We need the right side cover of a floor-cleaning robot, 200 a year. Datum: y back from the machine's front, z up from the floor, x out from its centreline.

- Seams with the neighbouring covers, 1.2 mm wide, run through (y, z) = (87, 262), (712, 262), (712, 785), (309, 785) and (208, 729). Only the top one is wider: the edge of the hinged lid stands at z 790.6, which gives it room to swing.
- Steel flanges with M4 threads stand behind it, faces at x 267. Threads: z 272 at y 128, 314, 333, 646, 665; z 765 at y 340, 468, 596.
- A twin ultrasonic sensor faces square out at y 238, z 397, seated at x 247. Its two 16 mm barrels lie level, 21 mm apart. It needs a view opening about 45° all round.
- A camera pod hangs outside on two screws, at (696, 772) and (705, 756). Its 15 mm plug passes at (698, 729).

Expect knocks, splashes and detergent. Keep within x 275.

The cover is a large flat sheet with one deep feature, the sensor's pocket. At 200 a year that suits vacuum-formed ABS, 3 mm thick, on a one-sided tool; the outline is routed and the holes are drilled afterwards.

The sheet lies on the flanges at x 267, so its outside is at 270. The pocket sinks 23 mm to put the sensor's seat at 247. Its walls lean about 45°, which gives the beam its view and also lets the sheet draw off the tool without thinning in a steep corner.

Each edge stops 0.6 mm short of the seam line, half the 1.2 mm gap; at the top that leaves 6.2 mm under the lid. Eight 4.5 mm holes take the M4 screws, and two more the pod's screws. The barrels get 16.2 mm holes, and the camera plug 16 mm, which leaves under 6 mm of sheet to the rear edge.

CAD program (CadQuery, mm):

```python
"""Right panel. The program's x points to the machine's left, so this panel lies at negative x."""

import cadquery as cq

WALL, SEAM = 3, 1.2  # formed wall, gap between covers
HALF = 270
BELT = 262
HEAD = 729
PANEL_TOP = 785
SEAM_LOW, SEAM_HIGH, SEAM_LID, SEAM_REAR = 87, 208, 309, 712
SIDE_POCKET_X = 247
POD, POD_CAMERA = [(650, 783), (726, 644)], 70
CAMERA = (90, 25, 25)

# Places in the side view (y, z)
SIDE_SONARS = [(238 - 21 / 2, 397), (238 + 21 / 2, 397)]
POD_WAY = (cq.Vector(0, *POD[1]) - cq.Vector(0, *POD[0])).normalized()
POD_SOCKET = cq.Vector(0, *POD[0]) + POD_WAY * POD_CAMERA + POD_WAY.cross(cq.Vector(1, 0, 0)) * (2 - 18)
CAMERA_HOLES = [(POD_SOCKET.y, POD_SOCKET.z)]  # for the cameras' plugs
ABOVE = BELT + 10
PANEL_SCREWS = [(y, ABOVE) for y in (128, 314, 333, 646, 665)]
TOP_SCREWS = [(y, 765) for y in (340, 468, 596)]
POD_SCREWS = [(696, 772), (705, 756)]

MOUTH = [cq.Vector(HALF, y, z) for y, z in ((170, 352), (302, 352), (302, 440), (193, 440))]
FLOOR = [cq.Vector(SIDE_POCKET_X, y, z) for y, z in ((200, 377), (276, 377), (276, 417), (210, 417))]


def pocket(mouth, floor, inset, radius):
    """What a pocket takes out of the skin: each wall runs from an edge of the mouth to the floor's corner under its start."""
    bottom = SIDE_POCKET_X - inset
    body = cq.Workplane("YZ", origin=(bottom, 236, 396)).rect(300, 300).extrude(HALF + 12 - bottom)
    for a, b, c in zip(mouth, [*mouth[1:], mouth[0]], floor):
        wall = cq.Plane(origin=a, xDir=b - a, normal=(c - a).cross(b - a))
        body = body.cut(cq.Workplane(wall).workplane(offset=inset).rect(1000, 1000).extrude(500))
    return body.edges("not >X").fillet(radius + inset)


def panel_skin(inset, lip):
    """The solid behind the side, with its pocket; lip: the radius of the pocket's mouth."""
    return (
        cq.Workplane("XY")
        .box(HALF - inset, 1100, 1200, centered=False)
        .translate((0, -150, -100))
        .cut(pocket(MOUTH, FLOOR, inset, WALL))
        .faces(">X")
        .edges("not (<Y or >Y or <Z or >Z)")
        .fillet(lip)
    )


def drill(places, d):
    """Holes through the panel along x."""
    return cq.Workplane("YZ", origin=(200, 0, 0)).pushPoints(places).circle(d / 2).extrude(100)


PANEL_VIEW = [(SEAM_LOW, BELT), (SEAM_REAR, BELT), (SEAM_REAR, PANEL_TOP), (SEAM_LID, PANEL_TOP), (SEAM_HIGH, HEAD)]

# The wall of the skin inside the outline of the side view, less half a seam all round
left_panel = (
    cq.Workplane("YZ", origin=(200, 0, 0))
    .polyline(PANEL_VIEW)
    .close()
    .offset2D(-SEAM / 2, "intersection")
    .extrude(HALF + 10 - 200)
    .intersect(panel_skin(0, 4))
    .cut(panel_skin(WALL, 1))
    .cut(drill(PANEL_SCREWS + TOP_SCREWS + POD_SCREWS, 4.5))
    .cut(drill(SIDE_SONARS, 16.2))
    .cut(drill(CAMERA_HOLES, 16))
)

result = left_panel.mirror("YZ")
```
